Please draw the lid of a built-in oven's casing. Sizes are from the front frame's face and the centreline.

The body is 571.2 wide over its side panels, and its rear panel's outer face is 476.6 back. In front, the lid may reach the cabinet's face, 17 ahead of the datum. Only 2 mm are free above it while the oven slides into its cabinet; once it is in, the space over the lid is open up to the countertop, whose upper face is 102 higher. Screws go into the sides 8 below the top, 11 and 400 back.

Under it, 24 mm down, a cooling fan 184 wide draws air from above, 311 to 343 back. It needs 6,000 mm² of free area, and fingers must stay out.

A hot flue sleeve, 206.4 x 29.2 with 6 mm of wool on its long sides, rises through the lid, centred 426 back. Two M4 screws at ±275, also 426 back, go down through the lid into nuts 33 mm below its top, which the installer must find from above.

It must not rattle. Quantity: 4,000 a year.

With 2 mm of headroom nothing may stand up from the lid, so its three stiffening ribs are pressed downwards, 2 mm deep, ahead of the fan. The sheet is 0.6 mm galvanised DX51D, perforated and ribbed on the turret, then flanged on the brake.

Flanges 15 mm deep lap over the side panels and take the screws. A rear flange, just as deep, laps over the rear panel, but it takes no screws and stands 0.8 mm clear of it. Bare, it could rattle there, so a strip of self-adhesive glass-fibre felt, 10 mm wide and 1.5 mm thick, is stuck along the inside of this flange and fills the gap with 0.7 mm to spare. The lid is set down 2 mm too far back and pushed forward until its screw holes line up, so that the rear panel's edge doesn't scrape the felt off. The front edge stops 1 mm behind the cabinet's face.

For the fan there are 144 holes of 8 mm, 7,240 mm² in all. They are small enough to keep fingers out, and at 14 mm pitch the webs are 6 mm. The field is wider than the fan, so air also comes in from the sides.

The flue's opening is 216 x 45.2 mm, which leaves 2 mm beyond the wool and about 5 mm at the bare ends. The long screws pass through 12 mm holes.

CAD program (FreeCAD, mm):

```python
"""Top cover, drawn upside down: z = 0 is its outer face, and +z points down into the casing. y = 0 is the front frame's face."""

import FreeCAD as App
import Part
from FreeCAD import Vector

SIDES = (-1, 1)
THIN = 0.6
CLEAR = 3.9
FRONT, HALF, CABINET = 305, 285, -17  # half widths of front and body
REAR = 476
FLANGE = 15
SEAM = 8
FRAME_SEAM = 11
PAN_SCREW_Y = (60, 400)
RIB_L, RIB_W, RIB_H, RIB_PITCH = 360, 10, 2, 110  # three ribs stiffen the lid
CAV_Y = 414
FLUE_X = 100
FLUE_SEAL = 2
VENT_Y = 426
VENT_SCREW_X = HALF - 10
SLEEVE_Y = VENT_Y - CAV_Y + FLUE_SEAL + THIN
VENT_WOOL = 6

COVER_SCREWS = [(FRAME_SEAM, SEAM), (PAN_SCREW_Y[1], SEAM)]

COVER_HALF = HALF + 2 * THIN
COVER_START = CABINET + 1
COVER_LENGTH = REAR - COVER_START
LAP = REAR + 2 - VENT_Y

X = Vector(1, 0, 0)
Z = Vector(0, 0, 1)


def block(half, length, y, z):
    """Box of the flange's height, centred on x = 0."""
    return Part.makeBox(2 * half, length, FLANGE, Vector(-half, y, z))


def round_sides(shape, radius):
    """Fillet the two low edges that run along y."""
    edges = [e for e in shape.Edges if e.CenterOfMass.z < 1 and abs(e.CenterOfMass.x) > 1]
    return shape.makeFillet(radius, edges)


def round_rear(shape, radius):
    """Fillet the low edge at the rear."""
    edges = [e for e in shape.Edges if e.CenterOfMass.z < 1 and e.CenterOfMass.y > REAR]
    return shape.makeFillet(radius, edges)


# top sheet with a flange down each side
cover = round_sides(block(COVER_HALF, COVER_LENGTH, COVER_START, 0), 2 * THIN)
inside = round_sides(block(COVER_HALF - THIN, COVER_LENGTH, COVER_START, THIN), THIN)
cover = cover.cut(inside)

# laps over the rear panel, 0.8 clear of it: a strip of 1.5 felt, stuck inside, keeps it from rattling
rear = round_rear(block(HALF - 2, LAP, VENT_Y, 0), 2 * THIN)
rear_inside = round_rear(block(HALF, LAP - THIN, VENT_Y, THIN), THIN)
cover = cover.fuse(rear.cut(rear_inside)).removeSplitter()

# ribs pressed out of the sheet: the underside is the same shape, THIN further back
top = RIB_W / 2
foot = top + RIB_H
end = (RIB_L - RIB_W) / 2
profile = Part.makePolygon([
    Vector(-end, -foot, 0),
    Vector(-end, foot, 0),
    Vector(-end, top, RIB_H),
    Vector(-end, -top, RIB_H),
    Vector(-end, -foot, 0),
])
rib = Part.Face(profile).extrude(Vector(2 * end, 0, 0))
half_cone = Part.makeCone(foot, top, RIB_H, Vector(0, 0, 0), Z, 180)
rib = rib.fuse([
    half_cone.rotated(Vector(0, 0, 0), Z, -s * 90).translated(Vector(s * end, 0, 0))
    for s in SIDES
]).removeSplitter()
ribs = [rib.translated(Vector(0, 165 + dy, THIN)) for dy in (-RIB_PITCH, 0, RIB_PITCH)]
cover = cover.fuse(ribs).removeSplitter()
cover = cover.cut([r.translated(Vector(0, 0, -THIN)) for r in ribs])

# the fan's intake
intake = [
    Part.makeCylinder(8 / 2, 2 * FLANGE, Vector(x, y, -FLANGE))
    for x in range(-161, 162, 14)
    for y in range(305, 376, 14)
]
flue_half_x = FLUE_X + 8
flue_half_y = SLEEVE_Y + VENT_WOOL + 2
flue = Part.makeBox(
    2 * flue_half_x, 2 * flue_half_y, 2 * FLANGE,
    Vector(-flue_half_x, VENT_Y - flue_half_y, -FLANGE),
)
vent_screws = [
    Part.makeCylinder(12 / 2, 2 * FLANGE, Vector(s * VENT_SCREW_X, VENT_Y, -FLANGE))
    for s in SIDES
]
cover_screws = [
    Part.makeCylinder(CLEAR / 2, 2 * FRONT, Vector(-FRONT, y, z), X)
    for y, z in COVER_SCREWS
]
cover = cover.cut(intake).cut(flue).cut(vent_screws).cut(cover_screws)

result = cover.removeSplitter()
Part.show(result)
```
